- Keeps fingers off slip rings that carry 230 V to turning heaters, inside a machine's cabinet. The brushes wear and have to be looked at.
- Datum: the rear faces of two level insulating bars, and the upright line through their cover screws.
- The bars' centres are 166 mm apart, their outsides 180 mm. They reach 102 mm to the left of the line and 87 mm to the right. Above, below and in front, bars and a flat shield already close the space; the shield's front lies 58 mm in front of the datum. Both sides and the rear are open.
- Each bar has an M5 screw on the line, with a spacer 30 mm long behind the bar.
- Brush holders stand out of the bars above and below, up to 5 mm from the datum. Wires loop about 17 mm behind it.
- A door latch turns 105 mm to the right of the line.
- Quantity: 300 a year.

The sides and the rear are open to live rings, so the cover is a box with its open end forward. It measures 198 × 189 mm outside and stands 2.5 mm off the bars all round, a gap no finger passes.

Its four walls have two depths. Left and right are 90 mm deep and reach the front of the shield, because nothing else closes those sides. Top and bottom are 34.5 mm deep: they overlap the bars by 2.5 mm and end 2.5 mm short of the brush holders.

The rear wall rests on the 30 mm spacers, about 13 mm behind the wire loops. Two 5.5 mm holes take the screws, so the cover comes off quickly when brushes are changed.

Clear polycarbonate insulates and shows the brushes without taking the cover off. The V0 grade puts itself out if a brush sparks.

The blank is milled from 2 mm sheet, because a laser chars the edges of polycarbonate, and the four walls are bent hot over a form. At 300 a year a mould would not pay.

The model, in OpenSCAD:

```openscad
// Ring cover, lying on its open end: z = 0 is the bars' rear faces, and z points to the machine's rear.
// Seen from the machine's front, x runs to the right and y down, from midway between the two cover screws.

$fn = 96;

JAW_Z = 750;     // height of the lower heaters' shafts in the machine
ROLLER_Z = 840;  // height of the upper heaters' shafts
CLEAR_5 = 5.5;
eps = 0.01;

SLIP_Y = 202;
// a heater's two leads and its earth
BRUSH_Y = [for (k = [0:2]) SLIP_Y + 14 + 16 * k];
BRUSH_Z = [ROLLER_Z + 38, JAW_Z - 38];
PILLAR_X = [-95, 80];
// brush bars
BAR_X = [PILLAR_X[0] - 7, PILLAR_X[1] + 7];
BAR_Y = [BRUSH_Y[0] - 12, BRUSH_Y[2] + 12];
BAR_T = 14;
RING_BOX_H = BRUSH_Z[0] - BRUSH_Z[1] + BAR_T;
RING_BOX_T = 2;
RING_GAP = 2.5;
SPACER_L = 30;  // spacers between the bars and the rear wall

over = RING_GAP + RING_BOX_T;
rim = BAR_Y[0] - BAR_Y[1] - RING_BOX_T;
half = RING_BOX_H / 2 + over;

// An upright rectangle from a to b with its two upper corners rounded.
module arched(a, b, low, high, r) {
    hull() {
        for (u = [a + r, b - r])
            translate([u, high - r]) circle(r);
        translate([a, low]) square([b - a, 1]);
    }
}

// The section of a sheet, t thick, bent down at a and b with the inside radius t.
module folded(a, b, face, rim, t) {
    difference() {
        arched(a, b, rim, face, 2 * t);
        arched(a + t, b - t, rim - 1, face - t, t);
    }
}

// A sheet with its upper face at z = face, and four flanges that reach down to rim.
module pan(x0, x1, y0, y1, face, rim, t) {
    relief = 2 * t + 0.5;  // bends end short of the corners
    inset = t + 0.5;
    flange_h = face - 2 * t - rim;

    translate([0, y1 - relief, 0])
        rotate([90, 0, 0])
            linear_extrude(y1 - y0 - 2 * relief)
                folded(x0, x1, face, rim, t);
    for (x = [x0, x1 - t])
        translate([x, y0, rim])
            cube([t, y1 - y0, flange_h]);

    translate([x0 + relief, 0, 0])
        rotate([90, 0, 90])
            linear_extrude(x1 - x0 - 2 * relief)
                folded(y0, y1, face, rim, t);
    for (y = [y0, y1 - t])
        translate([x0 + inset, y, rim])
            cube([x1 - x0 - 2 * inset, t, flange_h]);
}

difference() {
    pan(BAR_X[0] - over, BAR_X[1] + over, -half, half, SPACER_L + RING_BOX_T, rim, RING_BOX_T);

    // top and bottom end short of the brush holders
    translate([BAR_X[0] - RING_GAP, -half - eps, rim - eps])
        cube([BAR_X[1] - BAR_X[0] + 2 * RING_GAP, 2 * (half + eps), -RING_GAP - rim + eps]);

    for (s = [-1, 1])
        translate([0, s * (RING_BOX_H - BAR_T) / 2, SPACER_L - eps])
            cylinder(d = CLEAR_5, h = RING_BOX_T + 2 * eps);
}
```
